A motor-driven lift must be moved up and down a column by hand, then clamped. This part is the lift's backbone. Datum: the part's vertical centre line, and the lift carriage's mid-height.

- The front bears on the column. Its centre groove, 12.05 mm wide and 4.6 mm deep, runs from −271 to +175. Travel is −114 to +36 mm.
- Through the groove this part keeps heads 1,160 mm apart level within 0.25 mm.
- Four M10 clamp bolts enter from the front at ±60, heights −5 and 93.
- Two size 25 rails, 370 mm long, stand behind at ±55, centred at −9: M6 every 60 mm.
- A bearing block, 40 mm high, hangs behind with its top at −197. A top plate lies at +179.
- The ball screw, 100 mm behind the front face, pushes or pulls with 4 kN.
- 60 a year.

Two precise faces matter here: one slides on the column, the other carries rails. I cut an S235 plate by laser from thicker stock, then face both sides to 15.88 mm and make the holes on the mill. The plate is 176 mm wide and 416 mm high, reaching from the block's underside to the top plate.

Two 12 mm dowels run in the groove, 280 mm apart. With 0.05 mm of play the heads can tilt 0.05 × 1,160 / 280 = 0.21 mm.

Rail threads are blind, so the sliding face stays whole there. One rail is pushed against two 6 mm dowels, and the other follows it. The M10 threads go right through.

The bearing block is held by four countersunk M8 screws from the front, with heads flush with the sliding face, and located by two dowels. Four M6 threads and two dowels in the top edge locate the top plate. The finish is blackened, as paint would spoil the faces.

The model, in CadQuery:

```python
"""Height slide."""

from math import radians, tan
import cadquery as cq

P16 = 15.88
PITCH = {6: 1}
CLEAR = {8: 9}
LEAD_IN = 0.5
DOWEL_D, DOWEL_L, DOWEL_SEAT, DOWEL_SLIP = 6, 20, 5.98, 6.03  # ISO 2338, pressed into one piece and a slip fit in the other


def grid(us, vs):
    return [(u, v) for u in us for v in vs]


def pair(half, middle=0):
    return (middle - half, middle + half)


def row(count, pitch, middle=0):
    return [middle + (k - (count - 1) / 2) * pitch for k in range(count)]


GUIDES = {
    25: dict(w=23, pitch=60),
}


def rail_holes(size, length, middle=0):
    pitch = GUIDES[size]["pitch"]
    return row(int((length - pitch / 2) // pitch) + 1, pitch, middle)


LIFT_RANGE = (-92, 74)
KEY_SLOT_X = 60
SLIDE_W = 176
LIFT_RAIL_X = 55
LIFT_RAIL_L = 370
LIFT_RAIL_Z = -9
LIFT_DATUMS = grid([(GUIDES[25]["w"] + DOWEL_D) / 2 - LIFT_RAIL_X], pair(120, LIFT_RAIL_Z))
GUIDE_SEAT = 11.98
GUIDE_PINS = grid([0], pair(140, LIFT_RAIL_Z))
CARRIAGE_H = 170
BUFFER_H = 20
SLIDE_TOP = CARRIAGE_H / 2 + LIFT_RANGE[1] + BUFFER_H
BLOCK_TOP, BLOCK_H = -CARRIAGE_H / 2 + LIFT_RANGE[0] - BUFFER_H, 40
SLIDE_BOTTOM = BLOCK_TOP - BLOCK_H
BLOCK_SCREWS = grid(pair(30), pair(10))
BLOCK_DOWELS = grid(pair(44), [0])
TOP_SCREWS, TOP_DOWELS = (-40, -14, 14, 40), pair(27)
CLAMP_Z = 44
CLAMP_BOLTS = grid([0], pair(49))

TOP = cq.Workplane("XY", origin=(0, P16 / 2, SLIDE_TOP))
FRONT = cq.Workplane("XZ")
BACK = cq.Workplane("ZX", origin=(0, P16, 0))


def back(points):
    """Points (x, z) in the axes of the back, which has z first."""
    return [(z, x) for x, z in points]


def shifted(points, by):
    return [(u + by[0], v + by[1]) for u, v in points]


def drilled(*steps):
    """A blind hole of (radius, depth) steps that ends in the drill's point."""
    r, depth = steps[-1]
    profile = [(0, 0), *[(u, -v) for u, v in steps], (0, -depth - r / tan(radians(59)))]
    return cq.Workplane("XZ").polyline(profile).close().revolve(360, (0, 0), (0, 1)).val()


def blind(m, depth):
    """A blind thread, over a core hole that goes three pitches further."""
    core = round(m - PITCH[m] + 0.01, 1)
    return drilled((m / 2, 0), (m / 2, depth), (core / 2, depth), (core / 2, depth + 3 * PITCH[m]))


rail_thread = blind(6, 9)
top_thread = blind(6, 16)
top_seat = drilled(
    (DOWEL_SEAT / 2 + LEAD_IN, 0), (DOWEL_SEAT / 2, LEAD_IN), (DOWEL_SEAT / 2, DOWEL_L / 2 + 2)
)

result = (
    cq.Workplane("XY", origin=(0, 0, SLIDE_BOTTOM))
    .box(SLIDE_W, P16, SLIDE_TOP - SLIDE_BOTTOM, centered=(True, False, False))
    # lift rails
    .copyWorkplane(BACK)
    .pushPoints(back(grid(pair(LIFT_RAIL_X), rail_holes(25, LIFT_RAIL_L, LIFT_RAIL_Z))))
    .cutEach(lambda loc: rail_thread.moved(loc), True)
    # clamp bolts
    .copyWorkplane(FRONT)
    .pushPoints([bolt for x in pair(KEY_SLOT_X) for bolt in shifted(CLAMP_BOLTS, (x, CLAMP_Z))])
    .hole(10)
    # block screws, for ISO 10642 heads
    .copyWorkplane(FRONT)
    .pushPoints(shifted(BLOCK_SCREWS, (0, BLOCK_TOP - BLOCK_H / 2)))
    .cskHole(CLEAR[8], 2 * 1.12 * 8, 90)
    # dowels and guide pins, with their lead-ins
    .copyWorkplane(BACK)
    .pushPoints(back(shifted(BLOCK_DOWELS, (0, BLOCK_TOP - BLOCK_H / 2))))
    .cskHole(DOWEL_SLIP, DOWEL_SLIP + 2 * LEAD_IN, 90)
    .copyWorkplane(BACK)
    .pushPoints(back(LIFT_DATUMS))
    .cskHole(DOWEL_SEAT, DOWEL_SEAT + 2 * LEAD_IN, 90)
    .copyWorkplane(FRONT)
    .pushPoints(GUIDE_PINS)
    .cskHole(GUIDE_SEAT, GUIDE_SEAT + 2 * LEAD_IN, 90)
    # top edge
    .copyWorkplane(TOP)
    .pushPoints(grid(TOP_SCREWS, [0]))
    .cutEach(lambda loc: top_thread.moved(loc), True)
    .copyWorkplane(TOP)
    .pushPoints(grid(TOP_DOWELS, [0]))
    .cutEach(lambda loc: top_seat.moved(loc), True)
)
```
